- Ties the two bottom side members of a robot's wheeled stand together, at front and rear.
- The side members' inner faces are 325 mm apart. Datum: midway between them, on the member's axis; x along it, z up.
- Each end is joined by an eight-sided plug, 37.7 mm across and 35 mm long, with flats 23.6 mm wide. It has an M8 thread facing up, 16.5 mm from the end. The screw's head is 13 mm wide and 1.5 mm high.
- The base plate lies below, at z = -22.5, with M6 threads at x = ±77. A 12 mm tube, 44.9 mm high, surrounds each screw and stands under a 38 mm disc.
- Load: a push of 200 N at the top of the frame, 528 mm above the axis, tries to rack the stand.
- Used indoors, in clean rooms.
- 300 a year. The stand's other members are 45 mm square too; with this one they need 700 m a year.

This member has to fit a plug at each end and lie flat on a plate. A hollow extrusion does both without machining the bore, and the stand's 700 m a year justify the die. It is 6063-T6, sawn to 325 mm, drilled and anodised.

The hollow is 38 mm across its flats, which leaves the plug 0.15 mm on each side. A 9 mm hole at x = ±146 meets the plug's thread. The low screw head lies in the 1.5 mm recess of the top face and does not stand out.

At x = ±77 both walls have 12.5 mm holes for the tubes. A screw pulling on the bare section would bend its 2 mm walls; here the tube stops the disc after 0.1 mm of nip. That holds only for a section just 45 mm high, and an extruded one can be 0.3 mm off: beside a 44.9 mm tube, a rail 44.7 mm high would lie 0.2 mm loose under the disc. So the tubes must be cut to each batch of the profile, 0.1 mm under its lowest measured height.

These holes make the weakest section, with a modulus of about 4.7 cm³. Even if one rail took the whole push, 200 N x 0.528 m = 106 N m would give only 23 MPa.

CAD program (FreeCAD, mm):

```python
"""Lower cross rail."""

import FreeCAD as App
import Part
from FreeCAD import Vector

UP = Vector(0, 0, 1)
DOWN = Vector(0, 0, -1)
SIDES = (-1, 1)
CLEAR = {3: 3.4, 4: 4.5, 5: 5.5, 6: 6.6, 8: 9}
FRAME_W = 415
PROFILE, PROFILE_WALL, PROFILE_CORNER, RECESS_W, RECESS = 45, 2, 1, 24, 1.5
VOID_WALL = 1.8
VOID_LEG = 7
VOID_CORNER = 0.5
CROSS_L = FRAME_W - 2 * PROFILE
WALL_OUT = PROFILE / 2 - RECESS
WALL_IN = WALL_OUT - PROFILE_WALL
PLUG_SCREW = 16.5
DISC_X = 77
CRUSH_SLEEVE_D = 12
SLEEVE_ROOM = 0.5


def prism(points):
    """A closed (y, z) outline, run along the whole rail."""
    corners = [Vector(-CROSS_L / 2, y, z) for y, z in points]
    return Part.Face(Part.makePolygon(corners + corners[:1])).extrude(Vector(CROSS_L, 0, 0))


def round_long_edges(shape, radius):
    return shape.makeFillet(radius, [e for e in shape.Edges if abs(e.Length - CROSS_L) < 0.001])


def both_sides(points):
    return points + [(p[0], -p[1]) for p in points[::-1]]


def octagon(half, flat):
    return both_sides([(half, flat), (flat, half), (-flat, half), (-half, flat)])


def profile():
    """Box profile: an eight-sided hollow, a void in each corner and a shallow recess in each face."""
    void, flat = PROFILE / 2 - VOID_WALL, RECESS_W / 2
    body = Part.makeBox(CROSS_L, PROFILE, PROFILE, Vector(-CROSS_L / 2, -PROFILE / 2, -PROFILE / 2))
    body = round_long_edges(body, PROFILE_CORNER)
    recess = Part.makeBox(CROSS_L, RECESS_W, 2 * RECESS, Vector(-CROSS_L / 2, -flat, WALL_OUT))
    corner = round_long_edges(prism([(void, void), (void - VOID_LEG, void), (void, void - VOID_LEG)]), VOID_CORNER)
    cuts = [prism(octagon(WALL_IN, flat))]
    for i in range(4):
        cuts += [s.rotated(Vector(0, 0, 0), Vector(1, 0, 0), 90 * i) for s in (recess, corner)]
    return body.cut(cuts)


def pierce(points, way, d):
    """Holes through the profile's wall, that way from points of its axis."""
    return [Part.makeCylinder(d / 2, PROFILE_WALL, point + way * WALL_OUT, way * -1) for point in points]


holes = pierce([Vector(i * (CROSS_L / 2 - PLUG_SCREW), 0, 0) for i in SIDES], UP, CLEAR[8])
for way in (UP, DOWN):
    holes += pierce([Vector(i * DISC_X, 0, 0) for i in SIDES], way, CRUSH_SLEEVE_D + SLEEVE_ROOM)

result = profile().cut(holes)
Part.show(result)
```
